The link between a robot's shoulder and elbow, 300 a year. The datum is the shoulder axis, in the robot's middle plane, with the arm upright.

- Shoulder reducer: flange face 24 mm left, pilot 250 mm across and 52 mm deep, sixteen M10 screws on a 271 mm circle, driven from the right.
- Elbow axis: parallel, 930 mm up. The reducer's face is 112 mm left, with a 170 mm pilot and ten M12 threads on a 130 mm circle that open to the left.
- Gas spring: a 35 mm pin, 80 mm ahead and 15 mm down, takes its eye (60 mm wide, 92 across, centred 150 mm left). It pushes with up to 22 kN. Seen from the pin, the spring swings from 42 degrees above straight back, down and round to 41 degrees below straight ahead. Its body is 68 mm thick.
- Shoulder stops: two fixed buffers, 60 mm across, meet flat pads on the arm 125 mm ahead and 125 mm behind, 150 mm up and 60 mm left.
- Elbow stops: two buffers, 40 mm across and 40 high on M8 studs, stand on the arm 70 mm left. One is 40 mm behind and 173 mm below the elbow axis and faces back, 48 degrees up. The other is 38 mm ahead and 148 mm below it and faces ahead, 7 degrees up.
- Conduit: two clamps on the left side, 235 and 680 mm up, each with two M6 screws 20 mm apart.
- Loads: 9,300 N m peak at the shoulder. 219 kg hang beyond the elbow, in the middle plane.

The reducers' faces put the arm to the left of its load. With its waist centred 172 mm out, 219 kg twist it by 370 N m when it lies level, so I want a closed box. A cored sand casting in ductile iron gives that in one piece, with both reducer seats milled on it.

The waist is about 150 x 144 mm with 12 to 13 mm walls. The full 9,300 N m on 250 cm³ is about 37 MPa, so stiffness sets the walls.

The spring needs room behind, below and ahead, so the lower end is a fork. A 105 mm slot with a round top runs 212 mm up, and a 14 mm wall parts it from the hollow above, with a 64 mm hole for the core. An ear on the left and a boss on the shoulder hub hold the pin at both ends.

A dish in the left side opens on the elbow's ten screws. The mould parts midway between front and back, with 2 degrees of draft and 3 mm of stock on the reducer faces. The ear's lower tip, the pin's boss on the shoulder hub and the two lugs for the elbow's buffers stand clear of that plane and would lock a pattern in the sand, so they need cores too.

CAD program (build123d, mm):

```python
"""Lower arm."""

import functools
import math
from bisect import bisect
from itertools import accumulate
from typing import NamedTuple
from build123d import *

ARM_LENGTH = 930
BUFFERED = {"J2": (-55.5, 137), "J3": (-132, 83)}
UP, DOWN, RIGHT, LEFT, FRONT, BACK = (0, 0, 1), (0, 0, -1), (1, 0, 0), (-1, 0, 0), (0, 1, 0), (0, -1, 0)
STOCK = 3  # left on cast faces that are machined
DRAFT = 2
PITCH = {3: 0.5, 4: 0.7, 5: 0.8, 6: 1, 8: 1.25, 10: 1.5, 12: 1.75, 16: 2, 20: 2.5, 24: 3}
TAP_DRILL = {3: 2.5, 4: 3.3, 5: 4.2, 6: 5, 8: 6.8, 10: 8.5, 12: 10.2, 16: 14, 20: 17.5, 24: 21}
CLEARANCE = {3: 3.4, 4: 4.5, 5: 5.5, 6: 6.6, 8: 9, 10: 11, 12: 13.5, 16: 17.5}
COUNTERBORE = {4: 8, 5: 10, 6: 11, 8: 15, 10: 18, 12: 20, 16: 26}
LARGE_DOWEL, SMALL_DOWEL = (8, 20), (5, 12)
ON_BASE = (Align.CENTER, Align.CENTER, Align.MIN)


def face(way, x=0, y=0, z=0):
    """The plane through a point that looks one of the six ways."""
    return Plane((x, y, z), x_dir=FRONT if way[0] else RIGHT, z_dir=way)


def polar(radius, angle):
    return radius * math.cos(math.radians(angle)), radius * math.sin(math.radians(angle))


def outward(axis, radius, angle):
    """The plane that looks out from the Z of another, at an angle from its X."""
    at = axis.from_local_coords((*polar(radius, angle), 0))
    return Plane(at, x_dir=axis.z_dir, z_dir=at - axis.origin)


def pair(x, y):
    return (-x, -y), (x, y)


class Ring(NamedTuple):
    """A circle of screws."""
    size: int
    count: int
    circle: float
    start: float = 0
    skip: tuple = ()

    @property
    def at(self):
        return tuple(polar(self.circle / 2, self.start + 360 * k / self.count) for k in range(self.count) if k not in self.skip)

    @property
    def dowel(self):
        return LARGE_DOWEL if self.size > 8 else SMALL_DOWEL


class Holes(NamedTuple):
    """Like holes in one face. kind: drilled, reamed or tapped; head: the counterbore's diameter and depth."""
    face: Plane
    at: tuple
    d: float
    depth: float
    kind: str = "drilled"
    through: bool = False
    head: tuple = (0, 0)
    above: float = 0  # how far the metal may rise above the face

    @property
    def drilled_depth(self):
        return self.depth if self.through or self.kind == "drilled" else self.depth + (3 * PITCH[self.d] if self.kind == "tapped" else 1)

    def outline(self):
        wide, deep = self.head if self.head[0] else (self.d, 0)
        core = TAP_DRILL[self.d] if self.kind == "tapped" else self.d
        foot = self.drilled_depth if self.kind == "reamed" else self.depth
        steps = [(wide / 2, self.above), (wide / 2, -deep), (self.d / 2, -deep), (self.d / 2, -foot), (core / 2, -foot), (core / 2, -self.drilled_depth)]
        return [(0, self.above), *dict.fromkeys(steps), (0, -self.drilled_depth)]


def tapped(plane, ring, depth, through=False):
    return Holes(plane, ring.at, ring.size, depth, "tapped", through)


def clear(plane, ring, depth, sunk=0):
    return Holes(plane, ring.at, CLEARANCE[ring.size], depth, through=True, head=(COUNTERBORE[ring.size], sunk) if sunk else (0, 0))


def dowel_hole(plane, ring, side=1):
    """For the dowel that clocks a ring, half a pitch before its first screw. side is -1 in a face that looks away from the screws' heads."""
    d, long = ring.dowel
    return Holes(plane, (polar(ring.circle / 2, side * (ring.start - 180 / ring.count)),), d, long / 2, "reamed")


def zero_hole(axis, radius, angle):
    """Each joint has one on either side. At its zero the two lie in a plane with its axis, and take a two-pin gauge"""
    return Holes(outward(axis, radius, angle), ((0, 0),), 5, 6, "reamed", above=3)


class Seat(NamedTuple):
    """An H7 bore with its lead-in."""
    face: Plane
    d: float
    depth: float
    lead: float = 0.5
    above: float = 0
    at = ((0, 0),)

    def outline(self):
        r = self.d / 2
        return list(dict.fromkeys([(0, self.above), (r + self.lead, self.above), (r + self.lead, 0), (r, -self.lead), (r, -self.depth), (0, -self.depth)]))


class Pad(NamedTuple):
    """A face that is milled flat out to a diameter."""
    face: Plane
    d: float
    above: float = STOCK + 1
    at = ((0, 0),)

    def outline(self):
        return [(0, self.above), (self.d / 2, self.above), (self.d / 2, 0), (0, 0)]


class Dimple(NamedTuple):
    """What a 118 degree drill leaves."""
    face: Plane
    d: float
    depth: float
    above: float = 3
    at, kind, through, head = ((0, 0),), "drilled", False, (0, 0)

    @property
    def drilled_depth(self):
        return self.depth

    def outline(self):
        return [(0, self.above), (self.d / 2, self.above), (self.d / 2, -self.depth), (0, -self.depth - self.d / 2 / math.tan(math.radians(59)))]


class Round(NamedTuple):
    """A turned shape: steps (diameter, from, to) along Z, with every outer corner chamfered. lead: the diameter of a 20 degree cone at its top, for a seal's lip; entry: of one under its widest step."""
    outside: tuple
    inside: tuple = ()
    edge: float = 0.5
    lead: float = 0
    entry: float = 0

    def contour(self, inside=False):
        steps, way = (self.inside, -1) if inside else (self.outside, 1)
        points = []
        for k, (d, low, high) in enumerate(steps):
            for z, other, inward in ((low, k - 1, 1), (high, k + 1, -1)):
                rise = way * (d - steps[other][0]) / 2 if 0 <= other < len(steps) else 9
                edge = min(self.edge, rise / 2) if d and rise > 0.2 else 0
                points += [(d / 2 - way * edge, z), (d / 2, z + inward * edge)][::inward]
        cone = lambda wide, narrow: (wide - narrow) / 2 / math.tan(math.radians(20))
        if self.lead and not inside:
            points[-2:] = [(d / 2, high - cone(d, self.lead)), (self.lead / 2, high)]
        if self.entry and not inside:
            (d, low, _), first = max(steps), 4 * steps.index(max(steps))
            points[first:first + 2] = [(self.entry / 2, low), (d / 2, low + cone(d, self.entry))]
        return list(dict.fromkeys(points))

    def outline(self):
        inner = self.contour(True) if self.inside else [(0, self.outside[0][1]), (0, self.outside[-1][2])]
        return self.contour() + inner[::-1]


def outline_of(points, plane=Plane.XZ, radii=()):
    """A closed sketch through the points; radii rounds the corners, one number for each."""
    with BuildSketch(plane) as sketch:
        turn = sum(a[0] * b[1] - a[1] * b[0] for a, b in zip(points, [*points[1:], points[0]]))
        Polygon(*(points if turn > 0 else points[::-1]), align=None)
        for point, radius in zip(points, radii):
            if radius:
                fillet(sketch.vertices().sort_by_distance((*point, 0))[0], radius)
    return sketch.sketch


def spun(points, radii=()):
    """The solid that an outline (radius, height) sweeps about Z."""
    with BuildPart() as part:
        revolve(outline_of(points, radii=radii), Axis.Z)
    return part.part


def machine(*features):
    """Cuts holes, seats and pads out of the part that is being built."""
    for feature in features:
        with Locations(feature.face), Locations(*feature.at):
            add(spun(feature.outline()), mode=Mode.SUBTRACT)


def cast(skin, rooms):
    """Starts a part as a casting: its skin, less the rooms that cores leave."""
    add(skin)
    for room in rooms:
        add(room, mode=Mode.SUBTRACT)


def blend(radius):
    """Rounds the seams that the last feature left on a casting."""
    fillet(edges(Select.NEW), radius)


def prism(plane, length, radius, size=None):
    """A round bar, or a rectangular one with round corners, that stands on a plane."""
    with BuildPart() as part:
        with BuildSketch(plane):
            RectangleRounded(*size, radius) if size else Circle(radius)
        extrude(amount=length)
    return part.part


def section_at(x, y0, y1, z0, z1, n, mid, slope):
    """The outline across X: y0 to y1 wide at height mid, z0 to z1 high. n: 2 an ellipse, 6 nearly square. Both halves lean in by slope."""
    y, half, edges = (y0 + y1) / 2, (y1 - y0) / 2, []
    for high in (z1 - mid, z0 - mid):
        lean = min(slope * abs(high), 0.6 * half)
        turns = [k * math.pi / 400 for k in range(401)]
        rise = [abs(math.sin(t)) ** (2 / n) if 0 < k < 400 else 0 for k, t in enumerate(turns)]
        fine = [Vector(x, y + (half - lean * r) * math.copysign(abs(math.cos(t)) ** (2 / n), math.cos(t)), mid + high * r) for t, r in zip(turns, rise)]
        run = [0, *accumulate((b - a).length for a, b in zip(fine, fine[1:]))]
        spots = [(bisect(run, s := run[-1] * k / 16) - 1, s) for k in range(1, 16)]
        points = [fine[0], *(fine[i] + (fine[i + 1] - fine[i]) * ((s - run[i]) / (run[i + 1] - run[i])) for i, s in spots), fine[-1]]
        ways = [Vector(0, -lean, way * high).normalized() * (run[-1] / 16) for way in (1, -1)]
        edges.append(Edge.make_spline(points, ways, parameters=list(range(17)), scale=False))
    return Wire(edges)


def even(rows):
    """Rows at even steps, on curves that pass through the given ones and never overshoot them."""
    steps = [math.hypot(b[0] - a[0], max(abs(v - u) for u, v in zip(a[1:5], b[1:5]))) for a, b in zip(rows, rows[1:])]
    rates = [[(v - u) / h for u, v in zip(a, b)] for a, b, h in zip(rows, rows[1:], steps)]
    slopes = [rates[0], *([2 * p * q / (p + q) if p * q > 0 else 0 for p, q in zip(a, b)] for a, b in zip(rates, rates[1:])), rates[-1]]
    out, count = [], min(max(round(sum(steps) / 25), 10), 30)
    for i in range(count):
        s, k = i * sum(steps) / (count - 1), 0
        while k < len(steps) - 1 and s > steps[k]:
            s, k = s - steps[k], k + 1
        t, h = s / steps[k], steps[k]
        out.append([(1 + 2 * t) * (1 - t) ** 2 * a + t * (1 - t) ** 2 * h * p + t * t * (3 - 2 * t) * b + t * t * (t - 1) * h * q for a, b, p, q in zip(rows[k], rows[k + 1], slopes[k], slopes[k + 1])])
    return out


def body(rows, at, draft=DRAFT):
    """A smooth solid along the X of a plane through rows (x, y0, y1, z0, z1, n), parted at z = 0."""
    return Solid.make_loft([at * section_at(*row, 0, math.tan(math.radians(draft))) for row in even(rows)])


def slab(points, radii, low, high, edge):
    """A side outline (y, z) drawn out along X, with rounded edges."""
    with BuildPart() as part:
        extrude(outline_of(points, Plane.YZ.offset(low), radii), high - low, RIGHT)
        if edge:
            ends = part.faces().sort_by(Axis.X)
            fillet(ends[0].edges() + ends[-1].edges(), edge)
    return part.part


class Buffer(NamedTuple):
    """Solid polyurethane of 90 Shore A on a steel plate with a stud. Squeezed by 45 %, it has taken 4 J a cubic centimetre."""
    across: float
    high: float
    stud: int
    stud_long: float

    def thread(self, plane):
        return Holes(plane, ((0, 0),), self.stud, self.stud_long + 1, "tapped")


J2_BUFFER, J3_BUFFER = Buffer(60, 25, 10, 14), Buffer(40, 40, 8, 12)


class Reducer(NamedTuple):
    """The case's mounting face is z = 0: its pilot points to -Z, flange and nose to +Z. Each size is (diameter, reach from that face)."""
    pilot: tuple
    flange: tuple
    nose: tuple
    carrier: tuple  # diameter, from, to
    rim: Ring
    hub: Ring
    input: Round
    ratio: float  # with the carrier as the output; one less where the case is
    sunk: float = 0
    web: tuple = ()  # where the case is the output: its end wall, which carries the input's far bearing
    passage: tuple = ()  # the grease's way through the carrier: from the axis, angle, across

    @property
    def rim_holes(self):
        return clear(face(UP, z=self.flange[1]), self.rim, self.flange[1], self.sunk)

    @property
    def hub_holes(self):
        return tapped(face(UP, z=self.carrier[2]), self.hub, 1.5 * self.hub.size + 5)

    @property
    def hub_dowel(self):
        return dowel_hole(self.hub_holes.face, self.hub)

    @property
    def key_at(self):
        return sum(self.input.outside[0][1:]) / 2


J2_REDUCER = Reducer((250, 52), (295, 24), (245, 62), (222, -47, 79), Ring(10, 16, 271, 11.25), Ring(16, 12, 180), Round(((30, -47, -10), (64, -10, 10), (30, 10, 55), (50, 55, 122)), ((0, -47, 68), (32, 68, 122))), 185, 11, (-52, -47.5))
J3_REDUCER = Reducer((196, 44), (238, 22), (196, 36), (170, -42, 58), Ring(10, 16, 217, 11.25), Ring(12, 10, 130), Round(((50, -127, -60), (30, -60, -10), (56, -10, 10), (30, 10, 30)), ((32, -127, -73), (0, -73, 30))), 156)
PLUG_SIZE = 10
J2_FACE = -24
RING_ACROSS = 296
STOP_BACK, STOP_ALONG, STOP_X = 125, 150, -60  # the two flat pads on the lower arm that meet the buffers of J2
BALANCER_X = -150
EYE_WIDE = 60
PIN = 35
ALONG_ARM = Plane((0, 0, 0), x_dir=UP, z_dir=FRONT)
ARM_ROWS = [(-80, -238, -30, -116, 116, 6), (60, -240, -28, -130, 130, 6), (150, -254, -27, -120, 120, 6), (240, -267, -31, -102, 102, 6), (320, -266, -56, -89, 89, 6), (410, -261, -80, -79, 79, 6),
            (510, -254, -96, -73, 73, 6), (630, -247, -97, -72, 72, 6), (740, -238, -98, -80, 80, 6), (830, -222, -98, -98, 98, 6), (ARM_LENGTH, -202, -100, -110, 110, 6)]
ARM_ROOM = [(168, -244, -41, -100, 100, 5), (240, -253, -45, -88, 88, 5), (320, -252, -70, -76, 76, 5), (410, -248, -94, -66, 66, 5), (510, -241, -109, -61, 61, 5), (630, -234, -110, -60, 60, 5),
            (730, -226, -111, -66, 66, 5), (790, -204, -122, -62, 62, 4), (835, -186, -146, -28, 28, 2.5), (870, -184, -146, -26, 26, 2.5)]
HUB_LEFT, HEAD_LEFT, HEAD_RIGHT, HEAD_ACROSS = -97, -204, -96, 230
HUB = [(0, HUB_LEFT), (RING_ACROSS / 2 - 2, HUB_LEFT), (RING_ACROSS / 2, J2_FACE + STOCK), (0, J2_FACE + STOCK)]
HUB_ROOM = [(0, -79), (122, -79), (122, 0), (0, 0)]
HEAD_SHAPE = [(0, HEAD_LEFT), (HEAD_ACROSS / 2 - 2, HEAD_LEFT), (HEAD_ACROSS / 2, HEAD_RIGHT + STOCK), (0, HEAD_RIGHT + STOCK)]
J3_FACE = -54
J3_CARRIER_FACE = J3_FACE - J3_REDUCER.carrier[2]
DISH_FLOOR = -146
DISH = [(0, -240), (100, -240), (86, DISH_FLOOR), (0, DISH_FLOOR)]
HEAD_ROOM = [(0, J3_CARRIER_FACE - 8), (38, J3_CARRIER_FACE - 8), (44, J3_CARRIER_FACE + STOCK), (82, J3_CARRIER_FACE + STOCK), (82, -80), (0, -80)]
SLOT, SLOT_TOP, SLOT_WALL, CORE_WINDOW = (-200, HUB_LEFT + 2), 212, 14, 64
CRANK_AHEAD, CRANK_ALONG = 80, -15
EAR_WASTE = [(-160, 190), (-112, 150), (-8, -6), (14, -76), (142, -76), (142, 40), (160, 40), (160, -170), (-160, -170)]
CRANK = lambda way, x: face(way, x, CRANK_AHEAD, CRANK_ALONG)
EAR_LEFT, CRANK_BOSS = -238, BALANCER_X + EYE_WIDE / 2 + 2
CLAMP_AT, CLAMP_PAD = ((235, -272), (680, -250)), (80, 36)
ELBOW_HUB = lambda way, x: face(way, x, 0, ARM_LENGTH)
J2_PAD = Pad(face(RIGHT, J2_FACE), RING_ACROSS + 4)
J2_SEAT = Seat(J2_PAD.face, J2_REDUCER.pilot[0], J2_REDUCER.pilot[1] + 2)
J2_HOLES = tapped(J2_PAD.face, J2_REDUCER.rim, 20)
HEAD_PAD = Pad(ELBOW_HUB(RIGHT, HEAD_RIGHT), HEAD_ACROSS + 4)
HEAD_SEAT = Seat(HEAD_PAD.face, J3_REDUCER.carrier[0], HEAD_RIGHT - J3_CARRIER_FACE)
HEAD_HOLES = clear(ELBOW_HUB(LEFT, DISH_FLOOR), J3_REDUCER.hub, J3_CARRIER_FACE - DISH_FLOOR, 13)
CRANK_FLANGE_SEAT = Seat(CRANK(LEFT, EAR_LEFT), 68, 12, 0, 4)
CRANK_EAR_BORE = Seat(CRANK(LEFT, EAR_LEFT + 12), 42, SLOT[0] - EAR_LEFT - 12)
CRANK_BORE = Seat(CRANK(LEFT, CRANK_BOSS), PIN, 20, 0)
CRANK_HOLE = Dimple(CRANK(LEFT, EAR_LEFT), PIN - 0.5, CRANK_BOSS + CRANK_BORE.depth - EAR_LEFT, 4)
CRANK_SCREWS = Ring(5, 3, 54, 60)
CRANK_THREADS = tapped(CRANK_EAR_BORE.face, CRANK_SCREWS, 10)
CLAMP_SCREWS = pair(0, 10)
CLAMP_THREADS = [Holes(face(LEFT, x, 0, along), CLAMP_SCREWS, 6, 14.5, "tapped") for along, x in CLAMP_AT]
HUB_DRAINS = Holes(face(LEFT, HUB_LEFT), (polar(85, 140), polar(85, 95)), PLUG_SIZE, HUB_ROOM[0][1] - HUB_LEFT, "tapped", True)
HEAD_DRAIN = Holes(ELBOW_HUB(LEFT, DISH_FLOOR), ((0, 0),), PLUG_SIZE, HEAD_ROOM[0][1] - DISH_FLOOR, "tapped", True)
BACK_THREADS = Holes(face(BACK, -190, -85, 354), pair(0, 12), 8, 22, "tapped", True, above=3)
ARM_DOWELS = dowel_hole(J2_PAD.face, J2_REDUCER.rim), dowel_hole(ELBOW_HUB(RIGHT, J3_CARRIER_FACE), J3_REDUCER.hub, -1)
ARM_ZEROS = zero_hole(face(RIGHT, -62), RING_ACROSS / 2 - 1, 0), zero_hole(ELBOW_HUB(RIGHT, -124), HEAD_ACROSS / 2 - 1, 180)
STRIKERS, BUFFER_LUG = (face(BACK, -70, -62, 146), face(DOWN, -70, 152, 60)), (68, 46, 28)
J3_BUFFERS = [J3_BUFFER.thread(Plane(Pos(0, 0, ARM_LENGTH) * Rot(-angle, 0, 0) * Location(plane.offset(J3_BUFFER.high)) * Rot(180, 0, 0))) for plane, angle in zip(STRIKERS, BUFFERED["J3"])]


def fork_slot(wall):
    with BuildPart() as part:
        with BuildSketch(face(BACK, sum(SLOT) / 2, 200, SLOT_TOP + wall)):
            SlotOverall(600, SLOT[1] - SLOT[0] + 2 * wall, rotation=90, align=(Align.MAX, Align.CENTER))
        extrude(amount=400)
    return part.part


def clamp_pad(plane):
    return prism(plane, -20, 10, CLAMP_PAD)


@functools.cache
def arm_skin():
    with BuildPart() as part:
        add(body(ARM_ROWS, ALONG_ARM))
        add(slab(EAR_WASTE, (0, 0, 0, 0, 0, 0, 0, 0, 0), -300, BALANCER_X, 0), mode=Mode.SUBTRACT)
        add(fork_slot(0), mode=Mode.SUBTRACT)
        blend(4)
        with Locations(face(RIGHT)):
            add(spun(HUB, (0, 10, 0, 0)))
        blend(8)
        with Locations(ELBOW_HUB(RIGHT, 0)):
            add(spun(HEAD_SHAPE, (0, 12, 0, 0)))
        blend(8)
        with Locations(CRANK(LEFT, HUB_LEFT + 1)):
            Cone(36, 30, HUB_LEFT + 1 - CRANK_BOSS, align=ON_BASE)
        blend(8)
        for holes in CLAMP_THREADS:
            add(clamp_pad(holes.face))
        for side in (FRONT, BACK):
            with Locations(face(side, STOP_X, side[1] * STOP_BACK, STOP_ALONG).offset(-STOP_BACK / 2)):
                Cone(J2_BUFFER.across / 2 + 1.5, J2_BUFFER.across / 2, STOP_BACK / 2, align=ON_BASE)
        for holes in J3_BUFFERS:
            add(prism(holes.face.shift_origin(holes.face.origin - Vector(12, 0, 0)), -BUFFER_LUG[2], 8, BUFFER_LUG[:2]))
    return part.part


@functools.cache
def arm_rooms():
    """The hollow of the shank with the dish, and the pockets of the two reducers."""
    with BuildPart() as shank:
        add(body(ARM_ROOM, ALONG_ARM))
        add(fork_slot(SLOT_WALL), mode=Mode.SUBTRACT)
        add(prism(face(UP, sum(SLOT) / 2, 0, SLOT_TOP - 20), 50, CORE_WINDOW / 2))
    return shank.part, ELBOW_HUB(RIGHT, 0) * spun(DISH, (0, 0, 8)), face(RIGHT) * spun(HUB_ROOM, (0, 3, 0, 0)), ELBOW_HUB(RIGHT, 0) * spun(HEAD_ROOM, (0, 4, 0, 3))


def spot(frame, *point):
    return list((frame * Pos(*point)).position)


def way(frame, direction):
    return list(Vector(spot(frame, *direction)) - frame.position)


with BuildPart() as part:
    cast(arm_skin(), arm_rooms())
    machine(J2_PAD, J2_SEAT, J2_HOLES, HEAD_PAD, HEAD_SEAT, HEAD_HOLES)
    machine(CRANK_HOLE, CRANK_FLANGE_SEAT, CRANK_EAR_BORE, CRANK_BORE, CRANK_THREADS, *CLAMP_THREADS, BACK_THREADS, HUB_DRAINS, HEAD_DRAIN)
    machine(*ARM_DOWELS, *ARM_ZEROS, *J3_BUFFERS)

result = part.part
```
